A heated propellant pipe runs past a satellite's spherical tank and needs one support midway. All distances are from the tank's centre, along the radial line that meets the pipe's axis at a right angle.

- Tank surface: painted titanium, 150 mm radius.
- Pipe, with heating tape and wrap: 6 mm in diameter, axis at 177.8 mm.
- A thermal blanket covers the tank; its opening for this part is 25 mm in diameter, centred on the line.
- The pipe has only 3 W of heating, so little heat may pass into the tank.
- Load: about 5 N from any side during launch.
- The tank must not be drilled or welded here.
- Vacuum; one a year.

With no drilling or welding allowed, the part is bonded, so it needs a broad foot and a poor conductor between foot and pipe. Phenolic laminate gives both stiffness and insulation: over 25 mm it passes about 0.003 W per kelvin, where aluminium would pass over 1 W.

The foot is 20 x 14 mm. Its diagonal of 24.4 mm just passes the blanket's opening. Above the first few millimetres the sides taper to 10 mm at the pipe, which leaves less section for heat.

The underside is milled to a 150.03 mm radius in one direction only. Over the 14 mm length the sphere falls away by less than 0.2 mm, which the adhesive fills. A groove of 3.05 mm radius, about 2 mm deep, cradles the wrapped pipe, which is bonded to it.

The model, in CadQuery:

```python
"""Pipe standoff. An insulating saddle. z runs from the tank's centre; the pipe lies along y"""

import cadquery as cq

BASE_Z = 492
BASE_T = 18
FLOOR_Z = BASE_Z + BASE_T
TANK_R = 150
TANK_Z = 505
PORT_TAP = 27
WRAP_D = 6
RISER = (55, 150)  # x and y of the pipe's upright stretch beside the tank
VALVES_AT = (162, 162)
VALVE_BLOCK = (112, 44, 30)
INLET_H = 15
INLET = (VALVES_AT[0] - VALVE_BLOCK[0] / 2 - 2, RISER[1], FLOOR_Z + INLET_H)
PIPE_PATH = [(4, 0, TANK_Z - TANK_R - PORT_TAP), (72, 0, TANK_Z - TANK_R - PORT_TAP), (*RISER, 385), (*RISER, INLET[2]), INLET]
STANDOFF_W = 20
STANDOFF_T = 14
PIPE_LEG = (cq.Vector(PIPE_PATH[2]) - cq.Vector(PIPE_PATH[1])).normalized()
PIPE_OFF = PIPE_LEG.cross(cq.Vector(PIPE_PATH[1]) - cq.Vector(0, 0, TANK_Z)).cross(PIPE_LEG)  # from the tank's centre, square to that leg


def mirrored(half):
    """The right half of an outline, continued by its left half."""
    return half + [(-p[0], *p[1:]) for p in reversed(half)]


reach = PIPE_OFF.Length
tank = cq.Workplane("XZ").circle(TANK_R + 0.03).extrude(STANDOFF_T, both=True)
pipe = cq.Workplane("XZ").center(0, reach).circle(WRAP_D / 2 + 0.05).extrude(STANDOFF_T, both=True)

result = (
    cq.Workplane("XZ")
    .polyline(mirrored([(STANDOFF_W / 2, TANK_R - 1), (STANDOFF_W / 2, TANK_R + 3), (WRAP_D / 2 + 2, reach - 1)]))
    .close()
    .extrude(STANDOFF_T / 2, both=True)
    .cut(tank)
    .cut(pipe)
)
```
